- Holds the removable handle of a jack's hand pump. 4,000 a year.
- Datum: the pin that joins the lever to the pump plunger. Forward is toward the user.
- The handle is a 20 mm tube that slides in from the front, on an axis 23.5 mm above the pin. The notch in its rear end, 5 mm wide and 7 mm deep, must come to rest on a 4 mm spring pin, 29 mm behind the datum.
- Two 3 mm steel cheeks, 13 mm apart, carry the socket from below. They run from 21 mm ahead of the datum to 35 mm behind, and are welded on.
- The hand pushes down with up to 410 N, 291 mm ahead of the datum.
- The handle must come out without tools.

A length of S355 tube, 28 mm outside and 21 mm inside, is all this needs. I saw it to 56 mm, the length of the cheeks, so the welds can run from end to end.

The bore gives the handle 1 mm of play. The painted tube slides in easily, then cocks under its own overhang and stays by friction. That is the only thing that holds it, so a sharp pull takes it out.

At the plunger pin the hand's moment is 410 N x 291 mm = 119 Nm; over 1,470 mm³ that makes 81 MPa. The 3.5 mm wall also takes a weld without burning through.

One 4 mm hole crosses the tube 6 mm from its rear end, which puts the spring pin 29 mm behind the datum. It is drilled after the cheeks are welded on, so that weld distortion doesn't shift it.

The part in CadQuery (millimetres):

```python
"""Handle socket. The origin is on the tube's axis at its rear end, 35 mm behind the datum and 23.5 mm above it; z runs forward and y up."""

import cadquery as cq

CROSS_PIN_D = 4
SOCKET_FRONT = 21
SOCKET_REAR = 35
SOCKET_D = 28
SOCKET_BORE = 21
STOP_Y = 29


def tube(outside, bore, length):
    """A tube or washer that stands on z = 0."""
    return cq.Workplane("XY").circle(outside / 2).circle(bore / 2).extrude(length)


cross_pin = (
    cq.Workplane("YZ")
    .center(0, SOCKET_REAR - STOP_Y)
    .circle(CROSS_PIN_D / 2)
    .extrude(SOCKET_D, both=True)
)

result = tube(SOCKET_D, SOCKET_BORE, SOCKET_FRONT + SOCKET_REAR).cut(cross_pin)
```
